One long member on the left of a delivery robot's chassis carries the parcel locker and ties the cross members together; the frame is 1,154 mm long, and 150 are needed a year. Measured from the front end, cross members 38.1 mm high meet its inner face at 19, 102, 649, 869 and 1,135 mm and suspension plates at 158 and 276 mm, while M8 screws driven from below, with 13 mm heads, hold the locker on top at 127, 522 and 917 mm. Outer panels need M5 threads in the outer face at 19, 257, 457, 657, 857, 1,047 and 1,107 mm, and a pothole can put 1,700 N down on the middle locker seat, in road spray and salt.

The worst bending is at the middle seat, between the plate at 276 mm and the cross member at 649 mm: 1,700 × 246 × 127/373 = 142 N m. I choose square S235 tube, 38.1 mm with a 2.4 mm wall, to match the cross members' height. Even where the locker screws pierce it, the stress is about 55 MPa against a yield of 235. A closed tube also resists twist, and it welds without preparation.

Each locker screw passes a 15 mm hole in the lower wall and clamps on the upper one through a 9 mm hole. The head then bears on one wall, and tightening cannot crush the tube.

A 2.4 mm wall is thin for an M5 thread, so the seven side holes are 7 mm, for blind rivet nuts. The rail is cut to 1,154 mm and drilled in a jig; there is no other machining.

The frame is powder coated after welding, which keeps the salt off the outside. The coat hardly reaches inside the rail, though, and spray gets in at the open ends and the 15 mm holes, so with the coat alone it would rust from within. I therefore have cavity wax sprayed in through those openings, once the locker is bolted on and the seven side screws are in, but before any panel covers the rail's ends. Any earlier, the wax would foul the threads of the rivet nuts, which are open behind. The 15 mm holes stay open and let water drain.

CAD program (CadQuery, mm):

```python
"""Left side rail. It is drawn about the middle of its length: x points outward, y to the rear and z up.

The y values below are counted from a point 557 mm behind the rail's front end.
"""

import cadquery as cq

LOCKER_FRONT = -485
LOCKER_REAR = 415
RAIL = 38.1
RAIL_WALL = 2.4
RIVET_NUTS = {4: (6, 10), 5: (7, 12), 6: (9, 14), 8: (11, 18)}  # thread: hole and length; they carry the screws in sheet and tube
FRAME_FRONT = -557
FRAME_REAR = 597
LOCKER_BOLTS = [(LOCKER_FRONT + LOCKER_REAR) / 2 + k * 395 for k in (-1, 0, 1)]
HATCH_RAIL_YS = (-300, 300, 490)
SKIRT_FIXINGS = (-538, -100, 100, 550)


def square_bar(width, length, radius):
    return cq.Workplane("XY").box(width, length, width).edges("|Y").fillet(radius)


FRAME_MID = (FRAME_FRONT + FRAME_REAR) / 2


def make_left_side_rail():
    length = FRAME_REAR - FRAME_FRONT
    rail = square_bar(RAIL, length, RAIL_WALL + 0.5).cut(square_bar(RAIL - 2 * RAIL_WALL, length, 0.5))

    # each cutter starts in the cavity and passes through one wall
    bolts = cq.Workplane("XY").pushPoints([(0, y - FRAME_MID) for y in LOCKER_BOLTS])
    rail = rail.cut(bolts.circle(9 / 2).extrude(RAIL))
    rail = rail.cut(bolts.circle(15 / 2).extrude(-RAIL))  # the screws' heads pass here, and then the cavity wax

    fixings = cq.Workplane("YZ").pushPoints([(y - FRAME_MID, 0) for y in SKIRT_FIXINGS + HATCH_RAIL_YS])
    return rail.cut(fixings.circle(RIVET_NUTS[5][0] / 2).extrude(RAIL))


result = make_left_side_rail()
```
